Two stages of a small gearbox use this same gear, each on its own 2 mm steel shaft with a knurled seat. It takes drive from one neighbour and passes it to the next at a lower level. Heights are from the lower end of the part.

- Driver: 12 teeth, axis 12 mm away, between 3.1 and 6.4 mm.
- Driven gear: 36 teeth, profile shift −0.3, axis 12 mm away, lying between 0 and 2.8 mm.
- Tooth system: module 0.5, 20°; the driver's profile shift is +0.3.
- Reduction 3 to 1 at both meshes.
- One of the two shafts also carries a pressed-on pulley that drives the side brushes, and takes their torque from the gear's bore.
- Bearing bosses, 4.6 mm across, face it at −0.1 and 6.5 mm.
- Worst tooth force: 10 N, and 17 N for one second at stall.
- 200,000 a year, two in each product.

The reductions call for 36 teeth above and 12 below, moulded as one piece so that no joint carries the torque from wheel to pinion. Only the brushes' share goes through a press fit, on the shaft with the pulley.

Twelve teeth need a shift of about 0.3 to escape undercut, so the pinion has +0.3. The wheel has −0.3, which keeps the centres at 12 mm.

The pinion is 3.3 mm high and the wheel 2.5 mm, so the wheel passes 0.5 mm above the driven gear. With a form factor of 0.32, 10 N gives 10/(2.8 × 0.5 × 0.32) = 22 MPa at the pinion's root, and a stall about 38. Acetal takes both.

A recess thins the web to 1.5 mm, close to the thickness of the rim, so the wheel shrinks evenly and stays round. The hub ends at 6.3 mm and leaves 0.3 mm of end play. The bore is 0.08 mm under the shaft for a press fit.

CAD program (build123d, mm):

```python
"""Step gear."""

import math
from build123d import *

DRAFT = 1  # degrees
WALL = 1.5  # of the small mouldings
PRESS = 0.08  # interference of moulded hubs on their knurled shafts
LEAD = 0.3  # chamfer on shafts and at the mouths of holes
MODULE, PRESSURE, BACKLASH, SHIFT = 0.5, 20, 0.05, 0.3  # backlash on each gear
PINION_TEETH = 12
WHEEL_TEETH = 36
PINION_W = 3.3
GEAR_W = 2.5
HUB_D = 4.2
WEB_D = 13.4
SHAFT_D = 2


def polar(radius, angle, centre=(0, 0)):
    return centre[0] + radius * math.cos(math.radians(angle)), centre[1] + radius * math.sin(math.radians(angle))


def slope(height, angle=DRAFT):
    return height * math.tan(math.radians(angle))


ORIGIN = [(0, 0)]
STEP_GEAR_H = PINION_W + GEAR_W + 0.5


def polygon(points, plane=Plane.XY):
    """Sketch of a polygon; a third number rounds that corner."""
    with BuildSketch(plane) as outline:
        Polygon(*[point[:2] for point in points], align=None)
        for point in points:
            if any(point[2:]):
                fillet(outline.vertices().sort_by_distance((*point[:2], 0))[0], point[2])
    return outline.sketch


def drafted(outline, root, tip, draft=DRAFT, mode=Mode.ADD):
    """Extrudes a sketch from the height root, where it has its full size, to the height tip."""
    solid = extrude(outline, abs(tip - root), dir=(0, 0, 1), taper=draft, mode=Mode.PRIVATE)
    add((solid if tip > root else solid.mirror(Plane.XY)).moved(Pos(0, 0, root)), mode=mode)


def turned(profile, places=ORIGIN, mode=Mode.ADD):
    """Revolves a profile of (radius, height) about an upright axis at each place."""
    solid = revolve(polygon(profile, Plane.XZ), Axis.Z, mode=Mode.PRIVATE)
    with Locations(*places):
        add(solid, mode=mode)


def pegs(places, d, root, tip, draft=DRAFT, mode=Mode.ADD, blend=0):
    """Round posts or cores that are d across at the height root; blend rounds the edge of the tip."""
    turned([(0, root), (d / 2, root), (d / 2 - slope(abs(tip - root), draft), tip, blend), (0, tip)], places, mode)


def holes(places, d, mouth, end, lead=0, mode=Mode.SUBTRACT):
    """Plain holes from the height mouth, where they may have a lead-in, to the height end."""
    entry = [(d / 2 + lead, mouth), (d / 2, mouth + math.copysign(lead, end - mouth))] if lead else [(d / 2, mouth)]
    turned([(0, mouth), *entry, (d / 2, end), (0, end)], places, mode)


def ring(inner_d, outer_d, low, high, places=ORIGIN, mode=Mode.ADD):
    turned([(inner_d / 2, low), (outer_d / 2, low), (outer_d / 2, high), (inner_d / 2, high)], places, mode)


def involute(angle):
    return math.tan(angle) - angle


def toothed(teeth, flank, root_r):
    """Sketch of a gear from three points (radius, half angle) of a flank; a tooth stands on +x."""
    pitch, (foot_r, foot) = 360 / teeth, flank[0]
    spot = lambda r, half, turn=0: polar(r, turn + math.degrees(half))
    root = [spot(root_r, foot), spot(root_r, -foot, pitch)] if foot_r > root_r else []
    with BuildLine(mode=Mode.PRIVATE) as tooth:
        ThreePointArc(*[spot(r, -half) for r, half in flank])
        Line(spot(flank[2][0], -flank[2][1]), spot(*flank[2]))
        ThreePointArc(*[spot(r, half) for r, half in flank[::-1]])
        Polyline(spot(foot_r, foot), *root, spot(foot_r, -foot, pitch))
    with BuildSketch() as outline:
        add(Face(Wire([edge.moved(Rot(0, 0, k * pitch)) for k in range(teeth) for edge in tooth.edges()])))
    return outline.sketch


def half_tooth(teeth, shift, r):
    """Half the angle that a spur gear's tooth spans at the radius r."""
    pitch_r, pressure = MODULE * teeth / 2, math.radians(PRESSURE)
    at_pitch = (MODULE * (math.pi / 2 + 2 * shift * math.tan(pressure)) - BACKLASH) / (2 * pitch_r)
    return at_pitch + involute(pressure) - involute(math.acos(min(pitch_r * math.cos(pressure) / r, 1)))


def spur(teeth, shift=0):
    pitch_r = MODULE * teeth / 2
    root_r, tip_r = pitch_r + MODULE * (shift - 1.25), pitch_r + MODULE * (shift + 1)
    start = max(root_r, pitch_r * math.cos(math.radians(PRESSURE)))
    if start - root_r < 0.15:
        start = root_r
    return toothed(teeth, [(r, half_tooth(teeth, shift, r)) for r in (start, (start + tip_r) / 2, tip_r)], root_r)


with BuildPart() as gear:
    extrude(spur(PINION_TEETH, SHIFT), PINION_W)
    drafted(spur(WHEEL_TEETH, -SHIFT), PINION_W, PINION_W + GEAR_W, 0)
    ring(HUB_D + 1, WEB_D, PINION_W + WALL, STEP_GEAR_H, mode=Mode.SUBTRACT)  # thins the web
    pegs(ORIGIN, HUB_D, PINION_W, STEP_GEAR_H, 0)
    holes(ORIGIN, SHAFT_D - PRESS, STEP_GEAR_H, 0, LEAD)

result = gear.part
```
